We need the slow shaft of a crane travel drive, with the pinion that drives the rail wheel. x = 0 is the carriage's face; negative x lies inside the carriage.

The rail wheel's rim has 48 teeth, module 3, 20 degrees, unshifted, at 88.4 mm centres. It is 20 mm wide with its middle anywhere from x -25 to -35. The shaft turns at about 135 rpm with 27 N m, three times that at starting, and reverses all day. The tooth force is 1,900 N.

Bearings: 25 x 52 x 15 at x 2 to 17, which locates the shaft, and 17 x 40 x 12 at x 55 to 67. A lip seal for a 25 mm shaft runs at x 21.5 to 28.5. The gear wheel has a 22 mm bore, a hub at x 30 to 52 and a 6 x 6 x 20 key. The pinion passes a 46 mm opening. The open end sees dust and brushed-on grease. 3,000 a year.

Eleven teeth would nearly suit 88.4 mm unshifted, but they would be undercut. I use ten with a shift of +0.45, on a 38 mm tip circle. They run out to x -50, past the deepest rim.

Pinion and shaft are one piece of 20MnCr5, turned from bar, hobbed, case hardened and ground on the seats. The tooth roots lie on 25.2 mm, just above the 25 mm bearing seat, so the hob can run out past the end of the teeth. The tooth ends, turned down to 32 mm, are the bearing's shoulder, and a circlip groove at x 17 holds its other side.

With the force at x -35, the bearing's middle sees 1,900 N x 44.5 mm = 85 N m, or 55 MPa in 25 mm, and 165 at starting.

From there the diameters only step down, 25, 22, 17, so everything slides on from the tail. The wheel stops on a shoulder at x 30 and is held by a second circlip.

The model, in FreeCAD:

```python
"""Output shaft, built along z: z here is the x of the text above, with the same zero, and names that end in _X are places along it."""

import math
import FreeCAD as App
import Part
from FreeCAD import Vector

JOINT_X = 53
GASKET_GAP = 0.5
REAR_X = JOINT_X + GASKET_GAP
PAD_H = 22.5
FRAME_X = REAR_X + PAD_H
B6205 = (25, 52, 15)
B6203 = (17, 40, 12)
B6205_X = 2
B6203_X = 55
CLIP = {15: (14.3, 1.1, 1, 2.2, 3.6), 22: (21, 1.3, 1.2, 2.8, 4.2), 25: (23.9, 1.3, 1.2, 3, 4.4), 35: (37, 1.6, 1.5, 3.4, 5.4), 52: (55, 2.15, 2, 4.7, 6.7)}
PINION_M, PINION_Z, PINION_SHIFT, PINION_D, PINION_X, PINION_CHAMFER = 3, 10, 0.45, 38, -50, 1.5  # meshes with the carriage's unshifted 48-tooth wheel at 88.4 centres
BACKLASH = 0.06
MESH_X = 41
WHEEL_BORE = 22
WHEEL_HUB_L = 22
WHEEL_X = MESH_X - WHEEL_HUB_L / 2
KEY_B = 6
KEY_L = 20
KEY_SHAFT = 3.5


def tan(degrees):
    return math.tan(math.radians(degrees))


def polar(r, degrees):
    return Vector(r * math.cos(math.radians(degrees)), r * math.sin(math.radians(degrees)), 0)


def turned(*corners):
    """A solid of revolution about z through corners (diameter, z)."""
    points = [Vector(0, d / 2, z) for d, z in corners]
    section = Part.Face(Part.makePolygon(points + points[:1]))
    return section.revolve(Vector(0, 0, 0), Vector(0, 0, 1), 360)


def groove(d, z):
    """The corners of the groove for a circlip that bears on a face at z and lies above it."""
    floor, width = CLIP[d][:2]
    return [(d, z), (floor, z), (floor, z + width), (d, z + width)]


def spline(points):
    curve = Part.BSplineCurve()
    curve.interpolate(points)
    return curve.toShape()


def teeth(module, count, shift, tip_d, width, backlash=BACKLASH):
    """Involute teeth from z = 0 to width; a tooth points along x."""
    pressure = math.radians(20)
    pitch = module * count / 2
    base, root = pitch * math.cos(pressure), pitch - (1.25 - shift) * module
    half = (module * (math.pi / 2 + 2 * shift * tan(20)) - backlash) / 2 / pitch + math.tan(pressure) - pressure
    foot = root + 0.3 * module
    radii = [base + (tip_d / 2 - base) * k / 4 for k in range(5)]
    flank = [(r, math.degrees(half - math.tan(math.acos(base / r)) + math.acos(base / r))) for r in radii]
    step = 360 / count
    edges = []
    for mid in (k * step for k in range(count)):
        rise, fall = ([polar(r, mid + side * a) for r, a in flank] for side in (-1, 1))
        low_rise, low_fall = (polar(foot, mid + side * flank[0][1]) for side in (-1, 1))
        edges += [
            Part.LineSegment(low_rise, rise[0]).toShape(),  # radial below the base circle
            spline(rise),
            Part.Arc(rise[-1], polar(tip_d / 2, mid), fall[-1]).toShape(),
            spline(fall[::-1]),
            Part.LineSegment(fall[0], low_fall).toShape(),
            Part.Arc(low_fall, polar(root, mid + step / 2), polar(foot, mid + step - flank[0][1])).toShape(),
        ]
    return Part.Face(Part.Wire(edges)).extrude(Vector(0, 0, width))


def centre_hole(z, way):
    """The corners of a 60 degree centre hole in a shaft's end at z, from the axis outward."""
    return [(0, z + way * 2 / tan(30)), (4, z)]


def output_shaft_profile():
    """Seats of bearing 6205 and the seal, of the wheel, and of bearing 6203."""
    end, c = B6203_X + B6203[2], PINION_CHAMFER
    return [*centre_hole(PINION_X, 1), (PINION_D - 2 * c, PINION_X), (PINION_D, PINION_X + c), (PINION_D, B6205_X - 3), (PINION_D - 6, B6205_X),
            (B6205[0], B6205_X), *groove(B6205[0], B6205_X + B6205[2]), (B6205[0], WHEEL_X - 1.2), (B6205[0] - 0.8, WHEEL_X), (WHEEL_BORE, WHEEL_X),
            *groove(WHEEL_BORE, WHEEL_X + WHEEL_HUB_L), (WHEEL_BORE, B6203_X - 0.3), (WHEEL_BORE - 0.6, B6203_X), (B6203[0], B6203_X),
            (B6203[0], end - 1), (B6203[0] - 2, end), *centre_hole(end, -1)[::-1]]


def keyway():
    """The round-ended keyway of the wheel, from its floor outward along x."""
    x, r = WHEEL_BORE / 2 - KEY_SHAFT, KEY_B / 2
    low, high = MESH_X - KEY_L / 2 + r, MESH_X + KEY_L / 2 - r
    a, b, c, d = Vector(x, -r, low), Vector(x, r, low), Vector(x, r, high), Vector(x, -r, high)
    outline = Part.Wire([
        Part.Arc(a, Vector(x, 0, low - r), b).toShape(),
        Part.LineSegment(b, c).toShape(),
        Part.Arc(c, Vector(x, 0, high + r), d).toShape(),
        Part.LineSegment(d, a).toShape(),
    ])
    return Part.Face(outline).extrude(Vector(KEY_B, 0, 0))


pinion = teeth(PINION_M, PINION_Z, PINION_SHIFT, PINION_D + 0.2, B6205_X - PINION_X).translated(Vector(0, 0, PINION_X))
blank = pinion.fuse(Part.makeCylinder(PINION_D / 2, FRAME_X, Vector(0, 0, B6205_X)))
shaft = blank.common(turned(*output_shaft_profile())).removeSplitter()
shaft = shaft.cut(keyway())

result = shaft
Part.show(result)
```
